Visitors should recognise a fish by its tail, and this is the tail's trailing end. The flap hangs on an upright hinge behind a fixed plate 100 mm high. The water swings it up to 30 degrees each way against a coil spring.

Datum is the hinge axis at the fin's middle height; x forward, z up. The fixed plate ends at x = 2. Two hinge leaves are riveted at x = −5.5, z = ±23 and ±31, with 1.5 mm rivets; their length suits sheet of 2.5 mm. The coil spring stands on the axis at z = 0, 7.7 mm across and 12.5 high. Its leg is anchored by an M2 screw at (−9, −8).

The pool floor is close: stay within 60 mm above and below the middle, and within 50 mm of the axis. The water's peak moment about the hinge is 0.05 N m. Always in fresh water. Six a year, spares included.

The shape does two jobs: it pushes water, and it says "fish". The flap starts 100 mm high to carry on the line of the plate ahead. It widens to two rounded lobes, and its trailing edge curves in to about 33 mm behind the axis at the middle, against some 40 at the lobes. That stays inside the room given, and the 25 and 8 mm radii leave no sharp tips near hands or the pool floor.

The front edge stands 2 mm behind the axis, so 4 mm of gap stays open to the plate ahead. A notch 15 high and 2.8 deep clears the coil spring by about 1 mm.

Strength hardly matters. The spring takes the 50 N mm at its one anchor screw, but even a strip of the 2.5 mm sheet only 7 mm high there, less the 2.2 mm hole, would see about 10 MPa, and ABS yields near 40. The thickness follows from the rivets. ABS in red needs no paint and takes up little water.

Rivet holes are 1.6 mm and the anchor's is 2.2. The whole piece is one outline, routed from sheet.

The part in FreeCAD (millimetres):

```python
"""Flap, drawn lying flat: y here is the brief's z, and the hinge axis runs along y at x = 0, z = 1.65."""

import math
import FreeCAD as App
import Part
from FreeCAD import Vector

FLAP_POSE = 27
CLEAR = {2: 2.2, 3: 3.2}
TAIL_T = 2.5
NOTCH_R = 1.1
FLAP_GAP = 4
COIL_NOTCH_W, COIL_NOTCH_L = 15, 2.8  # on both sides of the flap's gap, for its spring
FLAP_HALF = [(-FLAP_GAP / 2, 50, 1), (-21, 57, 25), (-42, 48, 8), (-30, 0, 90)]
HINGES_Z = (-27, 27)
RIVET_HOLE = 1.6
RIVET_X = 5.5
RIVET_PITCH = 8
COIL_TURNS = 8
COIL_PITCH = 1.4
COIL_LEG = 9
COIL_EYE_R = 2.4
COIL_H = COIL_PITCH * (COIL_TURNS + FLAP_POSE / 360)
COIL_EYE_Z = COIL_H / 2 + COIL_EYE_R


def outline(corners):
    """A polygon whose corners (x, y, radius) are rounded."""
    arcs = []
    for before, corner, after in zip(corners[-1:] + corners[:-1], corners, corners[1:] + corners[:1]):
        x, y, r = corner
        at = Vector(x, y, 0)
        back = (Vector(before[0], before[1], 0) - at).normalize()
        on = (Vector(after[0], after[1], 0) - at).normalize()
        half_angle = back.getAngle(on) / 2
        setback = r / math.tan(half_angle)
        middle = at + (back + on).normalize() * (r / math.sin(half_angle) - r)
        arcs.append((at + back * setback, middle, at + on * setback))
    edges = []
    for (start, middle, end), following in zip(arcs, arcs[1:] + arcs[:1]):
        edges.append(Part.Arc(start, middle, end).toShape())
        edges.append(Part.LineSegment(end, following[0]).toShape())
    return Part.Face(Part.Wire(edges))


def both_sides(half):
    return half + [(x, -y, r) for x, y, r in reversed(half) if y]


def coil_notch(edge, way):
    """The upper corners of the spring's notch in a plate's edge; the plate lies that way along x."""
    return [(edge, COIL_NOTCH_W / 2, 0.5), (edge + way * COIL_NOTCH_L, COIL_NOTCH_W / 2, NOTCH_R)]


RIVETS_Z = [z + side * RIVET_PITCH / 2 for z in HINGES_Z for side in (-1, 1)]
corners = both_sides(coil_notch(-FLAP_GAP / 2, -1)[::-1] + FLAP_HALF)
t = TAIL_T
screws = [(-COIL_LEG, -COIL_EYE_Z)]
rivets = [(-RIVET_X, z) for z in RIVETS_Z]

part = outline(corners).extrude(Vector(0, 0, t))
for places, d in ((screws, CLEAR[2]), (rivets, RIVET_HOLE)):
    for x, y in places:
        part = part.cut(Part.makeCylinder(d / 2, t + 2, Vector(x, y, -1)))

result = part
Part.show(result)
```
